Two parallel runway beams carry a small travelling crane, and this member ties them together at their left end. The runways are 20 mm wide and 40 mm tall, and their facing sides are 490 mm apart. Each has two M5 screws coming through it toward the other, on the member's centreline, 10 mm above and 10 mm below the runway's mid-height. The screws stick out 13 mm. The crane's wheels are guided by the runways, so the spacing has to hold along with squareness. When the crane stalls against a stop, it pushes up to 13 N along one runway and tries to rack the frame. The top must not rise above the runways. It works indoors, and 40 are needed a year.

The member sets a distance and resists racking. A length of 20 x 40 mm slotted profile in 6063-T6, standing on edge, does both. It matches the runways' height, so nothing rises above them. Its two cores lie 20 mm apart, exactly where the screws arrive.

The saw cut sets the 490 mm spacing, and square ends set the angle. Both cores are tapped M5 at each end, 16 mm deep for the 13 mm of screw.

If this member took all the racking alone, each end would see 13 x 490/2 = 3.2 N m. Over the 10 mm from the screws to the edge of the end face that is about 320 N, or 160 N a screw, which is little for an M5. No cross holes are needed, so the work is one saw length and four threads.

CAD program (build123d, mm):

```python
"""Left cross beam; z runs along it from one runway to the other, and y is up, from mid-height."""

import math
from collections import namedtuple
from functools import cache
from build123d import *

Slot = namedtuple("Slot", "mouth lip wide wall deep")
SLOT_6 = Slot(6.2, 1.6, 11, 3.5, 6.1)  # T-slot 6, for hammer nuts of profile 20
SLOT_8 = Slot(8.2, 2.1, 16.5, 5, 9)  # T-slot 8, for hammer nuts of profile 30
Section = namedtuple("Section", "w h corner slot along_w along_h bores voids")
GRID, CORE_5, CORE_8, CORE_10 = 20, 4.2, 6.8, 8.5
HALF = GRID / 2
LEG, LEG_SLOT, POST = 50, 12.5, 30
CORNERS = [(-1, -1), (1, -1), (1, 1), (-1, 1)]
BEAM_VOID = [(8.2, 3), (6, 3), (2.9, 6.1), (-2.9, 6.1), (-6, 3), (-8.2, 3)]
LEG_VOID = [(23.2, 5.3), (20.7, 5.3), (17.5, 8.5), (9.8, 8.5), (7, 5.7)]
LEG_VOID = LEG_VOID + [(x, -y) for x, y in reversed(LEG_VOID)]
PROFILE_2020 = Section(GRID, GRID, 1.5, SLOT_6, [0], [0], [(0, 0, CORE_5)], [])
PROFILE_2040 = Section(GRID, 2 * GRID, 1.5, SLOT_6, [0], [-HALF, HALF], [(0, -HALF, CORE_5), (0, HALF, CORE_5)],
                       [(BEAM_VOID + [(-x, -y) for x, y in BEAM_VOID], 0)])
PROFILE_3030 = Section(POST, POST, 2, SLOT_8, [0], [0], [(0, 0, CORE_8)] + [(11.6 * i, 11.6 * j, 3.4) for i, j in CORNERS], [])
PROFILE_5050 = Section(LEG, LEG, 2, SLOT_6, [-LEG_SLOT, LEG_SLOT], [-LEG_SLOT, LEG_SLOT],
                       [(0, 0, CORE_10)] + [(r * i, r * j, d) for r, d in ((LEG_SLOT, 5), (21.5, 3.6)) for i, j in CORNERS],
                       [(LEG_VOID, a) for a in (0, 90, 180, 270)])
CLEAR = {2: 2.4, 3: 3.4, 4: 4.5, 5: 5.5, 8: 9}  # clearance holes, ISO 273 medium
SINK_5, UNDER_HEAD = 9, 12  # counterbore for an M5 cap screw, and the metal left under its head
LEG_SINK, LEG_UNDER_HEAD = 10.5, 9.5  # a washer's seat, on the solid metal between a leg's bore and its slot
END_TAP = {5: 16, 8: 26, 10: 44}  # thread depth in the cores
BENCH_H = 780
TOP_T = 25
UNDER_TOP = BENCH_H - TOP_T
LEG_X, LEG_Y, FOOT_H, FOOT_SET = 555, 360, 24, 8  # the feet, screwed out by so much
LEG_L = UNDER_TOP - FOOT_H - FOOT_SET
LONG_RAIL_L, SIDE_RAIL_L = 2 * LEG_X - LEG, 2 * LEG_Y - LEG
TOP_SCREW_X = (-480, -240, 240, 480)
TOP_SINK = 10
POST_L = 440
FRONT_Y, REAR_Y, RUNWAY_L = -185, 325, 780
CROSS_L = REAR_Y - FRONT_Y - GRID
POST_TOP = BENCH_H + POST_L
RUNWAY_Z = POST_TOP + 2 * GRID
CROSS_X = RUNWAY_L / 2 - HALF
LADDER_LEAN, LADDER_FOOT_Y, RUNG_L, RUNG_FIRST, RUNG_PITCH, RUNGS, TIED_RUNG = 20, -165, 80, 41, 46, 11, 5
LEAN = math.radians(LADDER_LEAN)
LADDER_SINK = 4
STRINGER_L = (RUNWAY_Z - BENCH_H + LADDER_SINK) / math.cos(LEAN)
RUNG_AT = [RUNG_FIRST + k * RUNG_PITCH for k in range(RUNGS)]
LADDER_FIX_Z = POST_TOP + HALF
LADDER_FIX_Y = LADDER_FOOT_Y + (LADDER_FIX_Z - BENCH_H) * math.tan(LEAN)
PLATFORM_Z = RUNWAY_Z - HALF
PLATFORM_Y = LADDER_FOOT_Y + (PLATFORM_Z - BENCH_H) * math.tan(LEAN) + HALF / math.cos(LEAN)
PLATFORM_L = REAR_Y + HALF - PLATFORM_Y
JOIST_Y, PLATFORM_FIX_Y = (35, REAR_Y), (80, 280)
PANEL_L = 750
WINDOW_H = 250
UPRIGHT_L = 485
PANEL_RAIL_L = PANEL_L - 4 * GRID
PANEL_Z = POST_TOP + UPRIGHT_L - 2 * GRID - WINDOW_H / 2
GIRDER_X = 50
TRUCK_L = 130
DRIVE_Y = 35
DRIVE_T = 10
X, Y, Z = Vector(1, 0, 0), Vector(0, 1, 0), Vector(0, 0, 1)
HIGH = (Align.CENTER, Align.CENTER, Align.MAX)


def at(origin, z=Z, x=None):
    """A place with its own z, and its own x if that matters."""
    return Plane(origin=origin, x_dir=x, z_dir=z).location


Bore = namedtuple("Bore", "at out d deep sink sink_deep")
Cut = namedtuple("Cut", "section length tap ends bores bevels", defaults=(0, (), (), (0, 0)))


def through(section, out, across, z, d=CLEAR[5], sink=0, left=UNDER_HEAD):
    """A cross hole from the face that looks along out, counterbored if sink is given."""
    deep = section.w if out.X else section.h
    return Bore(out * deep / 2 + (Y if out.X else X) * across + Z * z, out, d, deep, sink, deep - left if sink else 0)


def bolt(section, out, across, z, left=UNDER_HEAD):
    return through(section, out, across, z, sink=SINK_5, left=left)


def stringer(out):
    holes = [through(PROFILE_2020, out, 0, s, CLEAR[4]) if k == TIED_RUNG else bolt(PROFILE_2020, out, 0, s) for k, s in enumerate(RUNG_AT)]
    return Cut(PROFILE_2020, STRINGER_L, bores=holes, bevels=(LADDER_LEAN, LADDER_LEAN))


def platform_rail(out):
    return Cut(PROFILE_2020, PLATFORM_L, bores=[bolt(PROFILE_2020, out, 0, y - PLATFORM_Y) for y in JOIST_Y], bevels=(-LADDER_LEAN, 0))


def upright(rear):
    rails = [bolt(PROFILE_2040, Y, 0, PANEL_Z - POST_TOP + side * (WINDOW_H / 2 + GRID) + v) for side in (-1, 1) for v in PAIR]
    return Cut(PROFILE_2040, UPRIGHT_L, bores=[bolt(PROFILE_2040, rear, u, GRID + v) for u in PAIR for v in PAIR] + rails)


def top_fixing(z):
    return through(PROFILE_2040, -Y, 0, z, sink=TOP_SINK, left=32)


PAIR = (-HALF, HALF)
CROSS_START = FRONT_Y + HALF
CUTS = {
    "leg": Cut(PROFILE_5050, LEG_L, 10, (0,),
               [through(PROFILE_5050, out, -LEG_SLOT, LEG_L - GRID + v, sink=LEG_SINK, left=LEG_UNDER_HEAD) for out in (-X, -Y) for v in PAIR]),
    "long_rail": Cut(PROFILE_2040, LONG_RAIL_L, 5, (0, 1), [top_fixing(LONG_RAIL_L / 2 + x) for x in TOP_SCREW_X]),
    "side_rail": Cut(PROFILE_2040, SIDE_RAIL_L, 5, (0, 1), [top_fixing(SIDE_RAIL_L / 2)]),
    "post": Cut(PROFILE_3030, POST_L, 8, (0,)),
    "runway": Cut(PROFILE_2040, RUNWAY_L, bores=[bolt(PROFILE_2040, X, v, RUNWAY_L / 2 + side * CROSS_X) for side in (-1, 1) for v in PAIR]),
    "left_cross_beam": Cut(PROFILE_2040, CROSS_L, 5, (0, 1)),
    "right_cross_beam": Cut(PROFILE_2040, CROSS_L, 5, (0, 1),
                            [bolt(PROFILE_2040, X, v, y - CROSS_START, UNDER_HEAD - 1)
                             for v, y in [(-HALF, LADDER_FIX_Y), *((HALF, y) for y in PLATFORM_FIX_Y)]]),
    "left_upright": upright(X),
    "right_upright": upright(-X),
    "panel_rail": Cut(PROFILE_2040, PANEL_RAIL_L, 5, (0, 1)),
    "left_stringer": stringer(-X),
    "right_stringer": stringer(X),
    "rung": Cut(PROFILE_2020, RUNG_L, 5, (0, 1)),
    "tied_rung": Cut(PROFILE_2020, RUNG_L),
    "left_platform_rail": platform_rail(-X),
    "right_platform_rail": platform_rail(X),
    "left_girder": Cut(PROFILE_2040, CROSS_L, 5, (0, 1)),
    "right_girder": Cut(PROFILE_2040, CROSS_L, 5, (0, 1), [bolt(PROFILE_2040, X, v, DRIVE_Y + DRIVE_T / 2 - CROSS_START) for v in PAIR]),
    "end_truck": Cut(PROFILE_2040, TRUCK_L, 5, (0, 1), [bolt(PROFILE_2040, X, v, TRUCK_L / 2 + side * GIRDER_X) for side in (-1, 1) for v in PAIR]),
}


def profile_face(section):
    s = section.slot
    side = [(s.mouth / 2, 0), (s.mouth / 2, -s.lip), (s.wide / 2, -s.lip), (s.wide / 2, -s.wall), (s.wide / 2 - s.deep + s.wall, -s.deep)]
    groove = [(-x, y) for x, y in side] + side[::-1]
    mouths = [Rot(0, 0, turn) * Pos(u, (section.w if turn % 180 else section.h) / 2) for turn in (0, 90, 180, 270)
              for u in (section.along_h if turn % 180 else section.along_w)]
    with BuildSketch() as face:
        RectangleRounded(section.w, section.h, section.corner)
        with Locations(*mouths):
            Polygon(*groove, align=None, mode=Mode.SUBTRACT)
        for x, y, d in section.bores:
            with Locations((x, y)):
                Circle(d / 2, mode=Mode.SUBTRACT)
        for outline, turn in section.voids:
            Polygon(*sorted_round(outline), align=None, rotation=turn, mode=Mode.SUBTRACT)
    return face.sketch


def sorted_round(outline):
    """The outline, counter-clockwise."""
    area = sum(a[0] * b[1] - b[0] * a[1] for a, b in zip(outline, outline[1:] + outline[:1]))
    return outline if area > 0 else outline[::-1]


def end_taps(cut):
    """Mouth and outward direction of each tapped core."""
    cores = [(x, y) for x, y, d in cut.section.bores if d in (CORE_5, CORE_8, CORE_10)]
    return [(Vector(x, y, end * cut.length), Z if end else -Z) for end in cut.ends for x, y in cores]


def profile(name):
    cut = CUTS[name]
    face, spare = profile_face(cut.section), GRID if any(cut.bevels) else 0
    with BuildPart() as part:
        extrude(Pos(0, 0, -spare) * face, amount=cut.length + 2 * spare, dir=Z)
        if spare:
            for z, bevel, keep in zip((0, cut.length), cut.bevels, (Keep.TOP, Keep.BOTTOM)):
                split(bisect_by=Plane((0, 0, z), z_dir=(0, -math.tan(math.radians(bevel)), 1)), keep=keep)
        for mouth, out in end_taps(cut):
            with Locations(at(mouth, out)):
                Cylinder(cut.tap / 2, END_TAP[cut.tap], align=HIGH, mode=Mode.SUBTRACT)
        for bore in cut.bores:
            with Locations(at(bore.at, bore.out)):
                Cylinder(bore.d / 2, bore.deep, align=HIGH, mode=Mode.SUBTRACT)
                if bore.sink:
                    Cylinder(bore.sink / 2, bore.sink_deep, align=HIGH, mode=Mode.SUBTRACT)
    return part.part


@cache
def make_left_cross_beam():
    return profile("left_cross_beam")


result = make_left_cross_beam()
```
